- Holds down a scooter's battery and keeps spray off it.
- Datum: the middle of the pack on the tray's top face; y runs along the pack.
- Pack: 76 × 262 × 56 mm, 2.15 kg. It lies on a 6 mm closed-cell foam pad and must end 4.5 mm above the tray.
- The pad extends about 3.5 mm past the room for the pack and can also serve as a seal.
- A 6 mm lead leaves the +y end at x = −6, 36 mm up. Its grommet fits a 9 mm hole in a 2 mm wall.
- Four M4 threads in the tray at x = ±25, y = ±140.
- Free room: x = ±45, y = −147 to +149, height 64 mm. From 20 mm up, a brake hose and leads run along both sides and leave only x = ±40.8; others cross at both ends, above the screws.
- Shocks of 2.5 g; wet road spray.
- 20 a year.

One closed bell gives no upward-facing joint for water to enter. It is printed in PA12, since 20 a year would not repay a mould. Its walls are 2 mm and its roof is 1.5 mm, which brings the top to 62 mm, inside the 64 mm limit. Its sides lie at x = ±40.3, half a millimetre clear of the brake hose.

The room inside is 76.6 × 263 mm. Its roof touches the pack at the set height and so presses it into the foam. A 3 mm wide rim presses the same foam all round, which makes the pad the gasket. Four ears, 7.5 mm high, stand directly on the tray. They set the foam's squeeze at a quarter, however hard the screws are tightened.

At the lead's end is a bay 18 mm wide and 12 mm deep. Its 2 mm wall has the 9 mm hole for the grommet. The lead is threaded through the hole before the hood goes down, and must then bend up between pack and wall. The gap there is 12.5 mm, about twice the lead; a bay 4 mm deep would leave 4.5 mm, in which a 6 mm lead jams. The rim ends at y = +146.5, still on the tray, and the leads that cross at this end pass behind the bay or beside it. The pad must follow the bay: its designer is asked to carry it out to y = +147 there, from x = −18.5 to +6.5. The grommet is slid along the lead into its hole last.

The part in CadQuery (millimetres):

```python
"""Battery hood. A closed bell over the pack. Its ears stand on the tray, and so set the squeeze of the pad.
It is drawn in the scooter's coordinates: the brief's datum lies at x = 0, y = 235, z = 269."""

import cadquery as cq

SHEET_T = 2
TRAY_Y = (88, 384)
TRAY_Z = 267
BATTERY = (76, 262, 56)
BATTERY_Y = 235
PAD_GAP = 4.5
HOOD_WALL, HOOD_ROOF, HOOD_RIM, HOOD_EAR, HOOD_SCREWS = 2, 1.5, 3, (12, 7.5), [(x, y) for x in (-25, 25) for y in (95, 375)]
BATTERY_LEAD = (-6, 305)
LEAD_HOLE = 9
LEAD_ROOM = (18, 12)  # the bay's width and depth; the lead bends up in it while the hood goes down


def hood_room(z0, z1, by=0):
    """The room for the pack, with a bay for its lead, grown by a margin and drawn out from z0 to z1."""
    w, end, bay = BATTERY[0] / 2 + 0.3 + by, BATTERY[1] / 2 + 0.5 + by, LEAD_ROOM[0] / 2 + by
    back = end + LEAD_ROOM[1]
    plan = cq.Workplane("XY", origin=(0, BATTERY_Y, z0))
    pack = plan.rect(2 * w, 2 * end).extrude(z1 - z0)
    lead = plan.center(BATTERY_LEAD[0], back / 2).rect(2 * bay, back).extrude(z1 - z0)
    if by:
        pack = pack.edges("|Z").fillet(by)
        lead = lead.edges("|Z and >Y").fillet(by)
    return pack.union(lead)


BATTERY_Z = TRAY_Z + SHEET_T + PAD_GAP

floor, top, (x, z), (ear_w, ear_t) = TRAY_Z + SHEET_T, BATTERY_Z + BATTERY[2], BATTERY_LEAD, HOOD_EAR
first_y, last_y = HOOD_SCREWS[0][1], HOOD_SCREWS[1][1]

ears = (
    cq.Workplane("XY", origin=(0, 0, floor))
    .pushPoints([(ear_x, (first_y + last_y) / 2) for ear_x, _ in HOOD_SCREWS[::2]])
    .rect(ear_w, last_y - first_y + ear_w)
    .extrude(ear_t)
    .edges("|Z")
    .fillet(4)
)
lead_hole = cq.Workplane("XZ", origin=(x, BATTERY_Y, z)).circle(LEAD_HOLE / 2).extrude(BATTERY_Y - TRAY_Y[1])
screw_holes = cq.Workplane("XY", origin=(0, 0, floor)).pushPoints(HOOD_SCREWS).circle(2.25).extrude(ear_t)

result = (
    ears.cut(hood_room(floor, BATTERY_Z, HOOD_RIM + 0.8))
    .union(hood_room(BATTERY_Z, top + HOOD_ROOF, HOOD_WALL))
    .union(hood_room(BATTERY_Z, floor + ear_t, HOOD_RIM))
    .cut(hood_room(floor, top))
    .cut(lead_hole)
    .cut(screw_holes)
)
```
